Left wall of a robot's body shell, 100 a year. X from the nose, Z from the soil; its inner face is 218.5 from the middle.

Nose: X 0 up to Z 492, then sloping back at 60°. Lid seam: (38.5, 559) to (494, 604), with a 15 wide foam gasket to rest on this wall. Rear cover: (494, 617.5), (618, 692), (987, 692). The tail is open. A gutter behind the seam, X 480 to 510, floor at Z 598.5, must drain outside.

M5 screws hold it at X 92, 609, 868 and Z 266, 418. The shell is lowered over a drive shaft, 30 thick there, at (309, 350). Round that, on a 57.5 radius, seven M8 cap screws (every 45°, none straight down) must be reachable. Cross members pass beneath, top at Z 155. Behind the tail, the tiller's blades reach 163 from their shaft at (1106, 96) and cross this wall's plane; the shaft swings about (820, 300), 7° down and 33° up.

It carries itself, knocks, and half of the nose, rear cover, gutter and lid with their fittings, which weigh about 10 kg and hang between the two side walls; water drips on it.

Only half of the shell's other parts hangs on this wall, about 5 kg. With its own 5 kg that is some 17 N at each of the six screws, so 1.5 mm DC01 sheet is enough. It is laser-cut and folded, then welded to its neighbours and powder coated.

The lower edge is at Z 163, 8 mm above the cross members. A slot 40 mm wide runs from this edge up to the drive shaft's axis, so the shell can come straight down with about 5 mm on each side of the shaft. Seven 16 mm holes let the M8 screws' 13 mm heads through, so they can be reached with the shell in place. The six fixing holes are 6 mm, for M5.

Along the lid's seam the sheet folds inward by 20 mm. This gives the gasket its seat and stiffens the edge. The fold stops short of the gutter, and there the wall is notched down to Z 598.5, level with the gutter's floor, so the water runs out. The lower tail corner is rounded to 90 mm, for the blades: left square, it would stand 147 mm from their shaft and be struck. Rounded, the wall stays at least 179 mm from the shaft over the whole lift, 16 mm clear of the blades.

The part in FreeCAD (millimetres):

```python
"""Left side."""

import math
import FreeCAD as App
import Part
from FreeCAD import Vector


def polar(radius, angle, about=(0, 0)):
    return (about[0] + radius * math.cos(math.radians(angle)), about[1] + radius * math.sin(math.radians(angle)))


def bearing_of(a, b):
    """Direction from a to b in the side view, degrees."""
    return math.degrees(math.atan2(b[1] - a[1], b[0] - a[0]))


SKIN, SKIN_BEND = 1.5, 1.5  # sheet, inner bend radius
BODY_HALF = 220  # half width
SKIRT_Z, KNEE_Z, LID_Z, ROOF_Z = 163, 492, 621, 692
NOSE_ANGLE, RAMP_ANGLE = 60, 31
NOSE_SLOPE = 77  # along the nose, from the knee to the lid's seam
KNEE = (0, KNEE_Z)
SEAM_FRONT, SEAM_REAR = polar(NOSE_SLOPE, NOSE_ANGLE, KNEE), (494, 604)
SEAM_ANGLE = bearing_of(SEAM_FRONT, SEAM_REAR)
SEAM_GAP = 2
SEAM_FLANGE = 20
RAMP_FOOT = (SEAM_REAR[0], LID_Z - SKIN - SEAM_GAP)
RAMP_TOP = (RAMP_FOOT[0] + (ROOF_Z - RAMP_FOOT[1]) / math.tan(math.radians(RAMP_ANGLE)), ROOF_Z)
TAIL_TOP, TAIL_FOOT, TAIL_RADIUS = (987, ROOF_Z), (975, SKIRT_Z), 90
GUTTER_Z = 598.5  # its floor, and the drain's notch in each side, which goes down to the foot of the seam's bend
UPRIGHT_X, FIXING_Z = (92, 609, 868), (266, 418)
SHAFT_SLOT, KEY_HOLE = 40, 16  # the shell comes down over the drive shafts; holes over the reducer screws
MEMBER_X = (309, UPRIGHT_X[1])  # under the sprockets and under the middle uprights
SPROCKET_AT = (MEMBER_X[0], 350)
WORM_BOLT_R = 57.5
WORM_SCREWS = (0, 45, 90, 135, 180, 225, 315)  # degrees; there is no screw straight down


def at(point, y=-BODY_HALF):
    """A point of the side view, on the side's outer face unless y is given."""
    return Vector(point[0], y, point[1])


def corner_edges(plate, points):
    """The plate's edges through its thickness at these corners."""
    middles = [at(p, -BODY_HALF + SKIN / 2) for p in points]
    return [e for e in plate.Edges if any(e.CenterOfMass.distanceToPoint(m) < 0.01 for m in middles)]


def hole(diameter, point):
    return Part.makeCylinder(diameter / 2, SKIN, at(point), Vector(0, 1, 0))


SEAM_RUN = (10, math.dist(SEAM_FRONT, SEAM_REAR) - 17)  # the flanges along the seam, from the nose to the gutter


def seam_flange():
    """The inward flange along the lid's seam on the left, under the seam."""
    out, tip = -BODY_HALF, -BODY_HALF + SEAM_FLANGE
    outer = SKIN_BEND + SKIN

    def p(y, above):
        return at(off_seam(SEAM_RUN[0], above), y)

    def on_bend(radius):
        reach = radius * math.sqrt(0.5)
        return p(out + outer - reach, -outer + reach)

    section = Part.Wire([
        Part.makeLine(p(out, -6), p(out, -outer)),
        Part.Arc(p(out, -outer), on_bend(outer), p(out + outer, 0)).toShape(),
        Part.makeLine(p(out + outer, 0), p(tip, 0)),
        Part.makeLine(p(tip, 0), p(tip, -SKIN)),
        Part.makeLine(p(tip, -SKIN), p(out + outer, -SKIN)),
        Part.Arc(p(out + outer, -SKIN), on_bend(SKIN_BEND), p(out + SKIN, -outer)).toShape(),
        Part.makeLine(p(out + SKIN, -outer), p(out + SKIN, -6)),
        Part.makeLine(p(out + SKIN, -6), p(out, -6)),
    ])
    return Part.Face(section).extrude(at(polar(SEAM_RUN[1] - SEAM_RUN[0], SEAM_ANGLE), 0))


def off_seam(along, above):
    return polar(above, SEAM_ANGLE + 90, polar(along, SEAM_ANGLE, SEAM_FRONT))


def on_nose(above):
    """Where a line that far above the seam meets the nose's slope."""
    return polar(above / math.sin(math.radians(NOSE_ANGLE - SEAM_ANGLE)), NOSE_ANGLE, SEAM_FRONT)


fold = -SKIN_BEND - SKIN
drain = [(SEAM_REAR[0], GUTTER_Z), (off_seam(SEAM_RUN[1], fold)[0], GUTTER_Z), off_seam(SEAM_RUN[1], fold)]

points = [(0, SKIRT_Z), TAIL_FOOT, TAIL_TOP, RAMP_TOP, RAMP_FOOT, *drain, on_nose(fold), KNEE]
panel = Part.Face(Part.makePolygon([at(p) for p in [*points, points[0]]])).extrude(Vector(0, SKIN, 0))
panel = panel.makeFillet(TAIL_RADIUS, corner_edges(panel, [TAIL_FOOT]))
panel = panel.makeFillet(SKIN + SKIN_BEND, corner_edges(panel, [(0, SKIRT_Z), KNEE, RAMP_TOP, TAIL_TOP]))

left, right = SPROCKET_AT[0] - SHAFT_SLOT / 2, SPROCKET_AT[0] + SHAFT_SLOT / 2
low, high = SKIRT_Z - 10, SPROCKET_AT[1]
slot = Part.Face(Part.Wire([
    Part.makeLine(at((left, low)), at((right, low))),
    Part.makeLine(at((right, low)), at((right, high))),
    Part.Arc(at((right, high)), at((SPROCKET_AT[0], high + SHAFT_SLOT / 2)), at((left, high))).toShape(),
    Part.makeLine(at((left, high)), at((left, low))),
])).extrude(Vector(0, SKIN, 0))

holes = [hole(KEY_HOLE, polar(WORM_BOLT_R, angle, SPROCKET_AT)) for angle in WORM_SCREWS]
holes += [hole(6, (x, z)) for x in UPRIGHT_X for z in FIXING_Z]
panel = panel.cut([slot, *holes])

result = panel.fuse(seam_flange()).removeSplitter()
Part.show(result)
```
